A lathe tool holder has to be swung about its shank by at least 1 degree each way and then held, by pushing against a fixed pin in the turret; this piece carries that adjustment on the back of the holder's head. Measured from the shank axis and the turret face, the pin is centred 40 mm behind the axis, is 8 mm across and stands at least 8 mm down from the face, while the head offers a recess 24.04 mm wide and 1.5 mm deep, whose flat floor is 30.5 mm behind the axis and has two M3 threads, 8 mm either side of the middle and 10.8 mm below the face, and the housing's top lies 15 mm below the face and runs back to 55.5 mm. The setter pushes with a small hand key, which can bring about 1 kN onto the pin, amid coolant and chips, and 300 are needed a year.

One degree at 40 mm is 0.7 mm of sideways travel. I make the pin hole 10 mm across, which gives the 8 mm pin 1 mm each way, or 1.4 degrees.

An M5 screw comes in from each side, 5.5 mm below the turret face, so even an 8 mm pin covers its whole width. Each has 7 mm of thread between the block's side and the hole. Easing one screw and tightening the other moves the holder.

The block is milled from C45 flat bar, 17.5 x 24 x 14.5 mm. The recess takes the side push. Two M3 screws, 8 mm either side of the middle, hold the block to the recess floor and keep it from tipping. They pass 1.3 mm clear of the pin hole and below the M5 threads, and their heads are sunk 3.3 mm.

The top stays 0.3 mm under the turret face and the bottom 0.2 mm above the housing, so the block touches neither.

The part in CadQuery (millimetres):

```python
"""Alignment block. x counts back from the shank axis, z up from the housing's top, 15 mm below the turret face."""

import cadquery as cq

BLOCK_FROM, BLOCK_TO, BLOCK_W, BLOCK_LOW, BLOCK_TOP, BLOCK_CHAMFER = 30.5, 48, 24, 0.2, 14.7, 1
PIN_X = 40
PIN_D = 10
ALIGN_Z = 9.5
ALIGN_D = 5
BLOCK_SCREWS = [(-8, 4.2), (8, 4.2)]

block = (
    cq.Workplane("XY", origin=(BLOCK_FROM, 0, BLOCK_LOW))
    .box(BLOCK_TO - BLOCK_FROM, BLOCK_W, BLOCK_TOP - BLOCK_LOW, centered=(False, True, False))
    .faces(">Z").edges(">X").chamfer(BLOCK_CHAMFER)
)

# pin hole
block = (
    block.copyWorkplane(cq.Workplane("XY", origin=(0, 0, BLOCK_TOP)))
    .pushPoints([(PIN_X, 0)])
    .hole(PIN_D)
)

# near screw and far screw, which meet in the pin hole
block = (
    block.copyWorkplane(cq.Workplane("XZ", origin=(0, -BLOCK_W / 2, 0)))
    .pushPoints([(PIN_X, ALIGN_Z)])
    .hole(ALIGN_D)
)

# block screws
block = (
    block.copyWorkplane(cq.Workplane("YZ", origin=(BLOCK_TO, 0, 0)))
    .pushPoints(BLOCK_SCREWS)
    .cboreHole(3.4, 6, 3.3)
)

result = block
```
